The robot's long cleaning brush is built on an aluminium tube, 40 outside and 36 bore. We need the piece that joins the tube's idle end to its bearing spindle. The brush has to come out at service without disturbing the bearings.

Datum is the tube's end face, z outward. The spindle ends in a fork, 28 in diameter, with a slot 10.1 wide. Its mouth is at z = 6 and its floor at z = 28. An 8 mm shoulder pin crosses the slot at z = 15.

The other end of the brush is fixed lengthwise and does the driving, so this end must follow the frame's length tolerance, 2 mm either way, and still keep the brush centred. It bears half of a 2 kg brush plus bristle drag, at 150 rpm in dust. 300 a year.

The fork asks for a flat tongue and the tube for a round plug, so this is a turned 6061 piece with two flats milled on it.

The plug is 30 long and 36.05 in diameter, knurled and pressed into the 36 bore. A 6 mm cross hole, 15 inside the tube, takes a spring pin through tube and plug, so the joint doesn't depend on the press fit alone. A 2 mm collar of the tube's own diameter stops the plug at its depth.

The tongue is 10 thick in the 10.1 slot and 24 wide. It runs from z = 3 to 25, so 3 mm stay free at the fork's mouth and at its floor. After 2 mm of movement either way, 1 mm is left.

The pin passes through a slot 8 wide and 12 long. Its sides centre the brush on the pin, and its length gives the 2 mm each way.

The part in FreeCAD (millimetres):

```python
"""Floating journal."""

import FreeCAD as App
import Part
from FreeCAD import Vector

SLEEVES = 6
SLEEVE_PITCH = 180
CORE_D = 40
CORE_WALL = 2
CORE_L = SLEEVES * SLEEVE_PITCH
PLUG_L = 30
CORE_PIN = 6
CORE_PIN_IN = 15
COLLAR_L = 2
NECK_D = 24
FORK_X = 546
FORK_DEPTH = 22
TONGUE_T = 10
BRUSH_PIN_X = 555
BRUSH_PIN_D = 8
BRUSH_FLOAT = 2


def rims(shape, *zs):
    """The edges lying at those heights."""
    return [e for e in shape.Edges
            if any(abs(e.BoundBox.ZMin - z) < 1e-3 and abs(e.BoundBox.ZMax - z) < 1e-3 for z in zs)]


TONGUE_FROM, TONGUE_TO = FORK_X - BRUSH_FLOAT - 1 - CORE_L / 2, FORK_X + FORK_DEPTH - BRUSH_FLOAT - 1 - CORE_L / 2
PLUG_D, TONGUE_HOLE = CORE_D - 2 * CORE_WALL + 0.05, BRUSH_PIN_X - CORE_L / 2


def journal_blank():
    """Its plug is knurled and pressed into the core. Origin: the collar's face against the core."""
    plug = Part.makeCylinder(PLUG_D / 2, PLUG_L, Vector(0, 0, -PLUG_L))
    collar = Part.makeCylinder(CORE_D / 2, COLLAR_L)
    neck = Part.makeCylinder(NECK_D / 2, TONGUE_TO - COLLAR_L, Vector(0, 0, COLLAR_L))
    blank = plug.multiFuse([collar, neck]).removeSplitter()
    return blank.makeChamfer(1, rims(blank, -PLUG_L, TONGUE_TO))


def slot(length, d, z):
    """Upright slot through the part along x; length is between the arc centres."""
    x, r = -CORE_D, d / 2
    z0, z1 = z - length / 2, z + length / 2
    wire = Part.Wire([
        Part.LineSegment(Vector(x, r, z0), Vector(x, r, z1)).toShape(),
        Part.Arc(Vector(x, r, z1), Vector(x, 0, z1 + r), Vector(x, -r, z1)).toShape(),
        Part.LineSegment(Vector(x, -r, z1), Vector(x, -r, z0)).toShape(),
        Part.Arc(Vector(x, -r, z0), Vector(x, 0, z0 - r), Vector(x, r, z0)).toShape(),
    ])
    return Part.Face(wire).extrude(Vector(2 * CORE_D, 0, 0))


floating = True

part = journal_blank()
for s in (-1, 1):
    x = s * (TONGUE_T + NECK_D) / 2
    part = part.cut(Part.makeBox(NECK_D, CORE_D, FORK_DEPTH + 1,
                                 Vector(x - NECK_D / 2, -CORE_D / 2, TONGUE_FROM)))
part = part.cut(Part.makeCylinder(CORE_PIN / 2, 2 * CORE_D, Vector(-CORE_D, 0, -CORE_PIN_IN), Vector(1, 0, 0)))
if floating:
    part = part.cut(slot(2 * BRUSH_FLOAT, BRUSH_PIN_D, TONGUE_HOLE))
else:
    part = part.cut(Part.makeCylinder(BRUSH_PIN_D / 2, 2 * CORE_D, Vector(-CORE_D, 0, TONGUE_HOLE), Vector(1, 0, 0)))

result = part.removeSplitter()
Part.show(result)
```
